- Two taper roller bearings sit back to back on a gearbox's output shaft. This part stands between their cones and fixes how hard the bearings are preloaded when a nut draws the cones together.
- Datum: the inner face of the front cone. The rear cone's face stands 5 mm behind it, nominally; the exact distance differs with each pair of bearings.
- Shaft seat: 40.025 mm, straight through.
- Cone faces: flat from the bore to about 46.8 mm diameter.
- The housing round it has a 62 mm bore.
- It turns with the shaft at up to 800 rpm, in oil, and sees compression only.
- Yearly number: 2,000.

The preload hangs on one size, the length, and that differs from pair to pair. The part is therefore a plain ring that is easy to grind: both faces are ground to the length measured for its bearings, 5 mm nominal. The nut can then be drawn tight with no feel for preload. A ring turned to 5 mm would leave nothing to grind: the bearings' width tolerances and press fits can set the cone faces up to about 0.9 mm further apart, and too short a ring lets the nut overload the bearings. The model is therefore the ring as turned, 6.2 mm long, which leaves about 0.3 mm to grind even for the widest pair. Its chamfers are cut again after grinding.

C45 hollow bar suits it, since only the faces and their chamfers need finishing after turning. The bore is 40.1 mm, so the ring slides over the 40.025 mm seat and can lie flat against the cones. Only parallel faces keep it from tilting them, so they are ground parallel within 0.005 mm. The outside is 46 mm, just within the cones' flat faces, which gives nearly the widest contact they offer. Chamfers of 0.3 mm keep burrs off the faces.

The model, in build123d:

```python
"""Bearing spacer."""

import math
from build123d import *

SPACER_BLANK_L = 6.2  # as turned: 5 nominal, 0.9 for the bearings' tolerances and fits, 0.3 to grind
SPACER_BORE, SPACER_D = 40.1, 46  # between the cones; its length is ground to suit and sets the preload


def corners(rows):
    """A turned outline as (radius, z) points, with its chamfers worked in."""
    points, out = [(row[0] / 2, row[1]) for row in rows], []
    for k, row in enumerate(rows):
        if len(row) == 2:
            out.append(points[k])
            continue
        for near in (points[k - 1], points[(k + 1) % len(rows)]):
            share = row[2] / math.dist(points[k], near)
            out.append(tuple(a + (b - a) * share for a, b in zip(points[k], near)))
    return out


def turned(rows):
    with BuildSketch(Plane.XZ) as half:
        with BuildLine():
            Polyline(*corners(rows), close=True)
        make_face()
    return half.sketch


def bearing_spacer_outline():
    return [(SPACER_BORE, 0, 0.3), (SPACER_D, 0, 0.3), (SPACER_D, SPACER_BLANK_L, 0.3), (SPACER_BORE, SPACER_BLANK_L, 0.3)]


with BuildPart() as spacer:
    revolve(turned(bearing_spacer_outline()), Axis.Z)

result = spacer.part
```
